Vapour leaving the top of a diffusion pump's jet stack must be turned back down and outward, away from the pump's inlet. This cap does it. It sits over a tube 194 mm outside, whose top face is the datum, on three spacers 10 mm high; the throat round the tube must be 3 mm. A 12 mm centre rod comes up through the cap, and a 24 mm washer and a finger-tight nut bear on it at 50 mm. Under it, two 8 mm tie rods, 50 mm to either side of the axis, stand up to 35 mm. A water-cooled hood surrounds it without touching: 140 mm inside radius at 88 mm height, widening to 208 mm at 57 mm below the datum. The cap meets oil vapour at about 240 °C and comes off at each cleaning. One goes in each of 60 pumps a year.

A closed crown stops the vapour from going straight up, so the only opening is a 12.5 mm hole for the rod, and the washer and nut cover that.

The crown is 140 mm across inside and its underside is 48 mm above the datum. It clears the ends of the tie rods by 13 mm. From there the wall drops straight for 23 mm, and a short 45° cone leads to a flat shoulder, which rests on the spacers.

The skirt is 200 mm inside, for the 3 mm throat, and straight for 26 mm. Then the lip flares by 18 mm over 29 mm of height, which sends the jet down and outward at about 32° from vertical. The lip ends at 120 mm radius, some 75 mm clear of the cold hood, so the two can't touch and the gas has room.

It is spun from a disc of 2 mm DC01 and nickel plated. The shape never narrows towards its open end, which suits a plain former.

The model, in CadQuery:

```python
"""Top jet cap. z = 0 is the underside of its crown, 48 mm above the datum."""

import math

import cadquery as cq

JET_T, JET_CORNER, RIM_W = 2, 6, 20
NOZZLE_RISE = 10
NOZZLE_GAP = 3
BASE_GAP = 6
SKIRT_H = 26
LIP_H = 55
TIERS = ((372, 640, 376), (330, 790, 387), (283, 970, 362), (223, 1190, 316), (95, 1480, 256), (70, 1530, 118))
_, CAP_Z, _ = TIERS[5]
ROD_D = 12


def stage_profile(tier):
    """Rim, tube, cone, the shoulder that sits on the spacers below, and the nozzle's skirt."""
    (r, z, lip), (below, below_z, _) = TIERS[tier], TIERS[tier - 1]
    shoulder, knee, skirt = below_z + JET_T + NOZZLE_RISE - z, below - RIM_W / 2, below + JET_T + (BASE_GAP if tier == 1 else NOZZLE_GAP)
    hole = ROD_D / 2 + 0.25 if z == CAP_Z else r - RIM_W
    return [(hole, 0), (r, 0), (r, shoulder + knee - r), (knee, shoulder), (skirt, shoulder), (skirt, shoulder - SKIRT_H), (lip, shoulder - LIP_H)]


profile = [cq.Vector(x, z) for x, z in stage_profile(5)]
thickness = JET_T

# Straight runs between the rounded corners, on both faces of the sheet
legs = [b - a for a, b in zip(profile, profile[1:])]
trims = [0] + [JET_CORNER * math.tan(p.getAngle(q) / 2) for p, q in zip(legs, legs[1:])] + [0]
inner, outer = [], []
for a, b, leg, trim_a, trim_b in zip(profile, profile[1:], legs, trims, trims[1:]):
    along = leg.normalized()
    across = cq.Vector(-along.y, along.x) * thickness
    ends = [a + along * trim_a, b - along * trim_b]
    inner += ends
    outer += [end + across for end in ends]
outer.reverse()

section = cq.Workplane("XZ").moveTo(inner[0].x, inner[0].y)
for path in (inner, outer):
    if path is outer:
        section = section.lineTo(path[0].x, path[0].y)
    section = section.lineTo(path[1].x, path[1].y)
    for arc_end, line_end in zip(path[2::2], path[3::2]):
        section = section.tangentArcPoint((arc_end.x, arc_end.y), relative=False).lineTo(line_end.x, line_end.y)

result = section.close().revolve(360, (0, 0, 0), (0, 1, 0))
```
